A travelling bridge hangs its weight on track rollers that stand off a 40 mm end plate. I need the part that holds one roller; 160 a year.

Datum: the plate's face on the rail side. The rail starts 82 mm from it and is 30 mm thick; the roller, 72 across and 29 wide, should run on that thickness. The roller starts 1 mm beyond its seat. Its stud is M24 x 1.5, reaches 49.5 mm back from the seat, and has an eccentric collar 28 across and 22 long, which is turned to set the height. The nut is 36 across flats and 21.5 high.

Setting and tightening are done from behind, through a 54 mm hole in the plate that lets a socket in. The worst roller carries 10.5 kN across its axis, reversing little but rolling two shifts a day. There is room for 110 mm across as far as 42 mm from the plate. From there to the rail lies a rack, its top level with the rail's, 36 mm below the roller's axis.

The roller has to stand out over the rail while its nut is reached through the plate, so the part is a deep cup: open toward the plate, with a thick floor for the stud. I turn it from S355 bar, bore it from both ends and weld it on.

At 80 mm long it puts the roller 81 to 110 mm out, over the rail, and stays 2 mm short of the rail's face. The 54 mm bore continues the plate's hole. The floor is 25 mm thick with a 28 mm bore: it houses the whole collar and leaves room for a full nut on the stud.

The load acts 95.5 mm from the plate, so the weld sees 1,003 N m. At the barrel's 66 mm diameter that would be 64 MPa in the wall. A foot of 80 mm, 30 mm long, lowers it to 25 MPa. The weld is a fillet all round the foot: it needs a throat of 8 mm and then sees 22 MPa, which suits a weld under rolling load. Foot and cone end 37 mm out, 5 mm short of the rack, and the barrel passes 3 mm above it. Behind the 45° cone the barrel sees 39 MPa.

CAD program (CadQuery, mm):

```python
"""End boss."""

import cadquery as cq

BIG_ECCENTRIC = (28, 22)
SOCKET_WAY = 54  # room for a socket on an M24 nut
LUG_T = 25
END_BOSS_L, END_BOSS_D, END_BOSS_FOOT, END_BOSS_FOOT_L = 80, 66, 80, 30


def round_part(profile):
    """A round piece from half its section, as (diameter, z)."""
    return cq.Workplane("XZ").polyline([(d / 2, z) for d, z in profile]).close().revolve(360, (0, 0), (0, 1))


def eccentric_seat(length):
    """The inside of a boss for a setting roller, from its face: the bore for the eccentric, then the way to the nut."""
    bore = BIG_ECCENTRIC[0]
    return [(bore + 1, length), (bore, length - 0.5), (bore, length - LUG_T), (SOCKET_WAY, length - LUG_T), (SOCKET_WAY, 0.5), (SOCKET_WAY + 1, 0)]


END_BOSS_PROFILE = [(END_BOSS_FOOT - 2, 0), (END_BOSS_FOOT, 1), (END_BOSS_FOOT, END_BOSS_FOOT_L), (END_BOSS_D, END_BOSS_FOOT_L + (END_BOSS_FOOT - END_BOSS_D) / 2),
                    (END_BOSS_D, END_BOSS_L - 1), (END_BOSS_D - 2, END_BOSS_L), *eccentric_seat(END_BOSS_L)]

result = round_part(END_BOSS_PROFILE)
```
